A tank with 18 kg of disinfectant stands on this deck, inside a cover of 241 mm inner radius. From the axis, y backward, posts with 7.96 mm spigots, 2.5 mm high, and M6 threads meet it from below at (±75, −65) and (±140, 150), and from above at radius 178, 45° off the axes. M4 screws from above hold tank straps at (±167, ±95).

M3 screws hold a converter that sheds 10 W at (198 ±20, ±56), a camera at (±20, −195), and two sensors, ±10 beside radius 176, 28° each side of the front; their beams need 40 × 24 at radius 217. The cover hangs on 4.2 mm screws at radius 212 (68°, 112°, 215°, 325°; the back is 90°). Drains need 30 at (−116, 59) and (128, 76), a grommet 24 at (−60, 186), cables 80 × 24 at (0, 188). 800 a year.

The tank's weight has to travel sideways from its round foot to four posts, so I want one plate without large windows. It is 4 mm aluminium, laser-cut to a radius of 236 mm, then drilled and tapped in a jig. Aluminium also spreads the converter's 10 W, which saves a further heat sink.

The posts' spigots locate in 8 mm holes. As they are 2.5 mm high in a 4 mm plate, the M6 screws clamp the plate itself.

Light items get M3 threads cut in the plate. The strap screws hold a moving tank, so their 5.4 mm holes take pressed-in steel nuts from below, which stand more force and repeated use than threads in aluminium.

The drain holes are 30 mm wide, so no fitting touches the deck and chafes. The sensors' openings sit out near the rim, where the slanting beams pass. Two 5 mm holes beside the cable way take ties.

CAD program (CadQuery, mm):

```python
"""Upper deck."""

import math
import cadquery as cq


def polar(radius, angle):
    return (radius * math.cos(math.radians(angle)), radius * math.sin(math.radians(angle)))


def pair(x, y, centre=(0, 0)):
    return [(centre[0] - x, centre[1] + y), (centre[0] + x, centre[1] + y)]


def four(x, y, centre=(0, 0)):
    return pair(x, -y, centre) + pair(x, y, centre)


def shifted(places, centre):
    return [(centre[0] + x, centre[1] + y) for x, y in places]


def turned(places, angle):
    c, s = math.cos(math.radians(angle)), math.sin(math.radians(angle))
    return [(x * c - y * s, x * s + y * c) for x, y in places]


CLEAR = {3: 3.4, 4: 4.5, 5: 5.5, 6: 6.6}  # clearance holes, ISO 273 medium
CLINCH_HOLE = 5.4
DECK_T = 4
POST_SEAT = 8
DECK_R = 236
WAIST_POSTS = pair(75, -65) + pair(140, 150)
UPRIGHTS = [polar(178, a) for a in (45, 135, 225, 315)]
TRUNK_Y, TRUNK_SLOT = 188, (80, 24)  # cable way up the back
TIE_HOLE, TIE_X, TIE_OFFSET = 5, 25, 8  # for cable ties, beside each way
RING_SCREWS = [polar(212, a) for a in (68, 112, 215, 325)]
STEREO_BACK = 212
STEREO_FOOT_HOLES = pair(20, 17)
DROP_ANGLES = (-28, 28)
DROP_R = 186
DROP_FOOT_HOLES = pair(10, -10)
DROP_FOOT_SCREWS = [p for a in DROP_ANGLES for p in turned(shifted(DROP_FOOT_HOLES, (0, DROP_R)), 180 + a)]
DROP_DECK_WAY = (217, 40, 24)
DRAIN_R, DRAIN_BEARING = 130, 153
TANK_DRAIN = polar(DRAIN_R, DRAIN_BEARING)
TRAY_DRAIN = (128, 76)
DRAIN_WAY = 30
STRAP_Y = 95
STRAP_SCREW_X = 167
OVERFLOW_AT = (-60, 186)
PIPE_GROMMET = (24, 18.4)
CONVERTER_AT = (198, 0)
CONVERTER_SCREWS = (20, 56)
STEREO_FOOT_SCREWS = shifted(STEREO_FOOT_HOLES, (0, -STEREO_BACK))
UPPER_TAPS = [
    (3, four(*CONVERTER_SCREWS, CONVERTER_AT) + STEREO_FOOT_SCREWS + DROP_FOOT_SCREWS),
    (CLINCH_HOLE, four(STRAP_SCREW_X, STRAP_Y)),
    (POST_SEAT, WAIST_POSTS + UPRIGHTS),
]


def tie_holes(y, way):
    return TIE_HOLE, pair(TIE_X, y + way[1] / 2 + TIE_OFFSET)


def drop_way(angle, radius, width, length):
    """Opening for a front cliff sensor's beam."""
    return (
        cq.Workplane("XY")
        .box(width, length, DECK_T, centered=(True, True, False))
        .edges("|Z")
        .fillet(3)
        .translate((0, -radius, 0))
        .rotate((0, 0, 0), (0, 0, 1), angle)
    )


plate = (
    cq.Workplane("XY")
    .circle(DECK_R)
    .center(0, TRUNK_Y)
    .slot2D(*TRUNK_SLOT)
    .extrude(DECK_T)
)

holes = [
    (CLEAR[4], RING_SCREWS),
    (DRAIN_WAY, [TANK_DRAIN, TRAY_DRAIN]),
    (PIPE_GROMMET[0], [OVERFLOW_AT]),
    tie_holes(TRUNK_Y, TRUNK_SLOT),
    *UPPER_TAPS,
]
for diameter, places in holes:
    plate = plate.cut(cq.Workplane("XY").pushPoints(places).circle(diameter / 2).extrude(DECK_T))

for a in DROP_ANGLES:
    plate = plate.cut(drop_way(a, *DROP_DECK_WAY))

result = plate
```
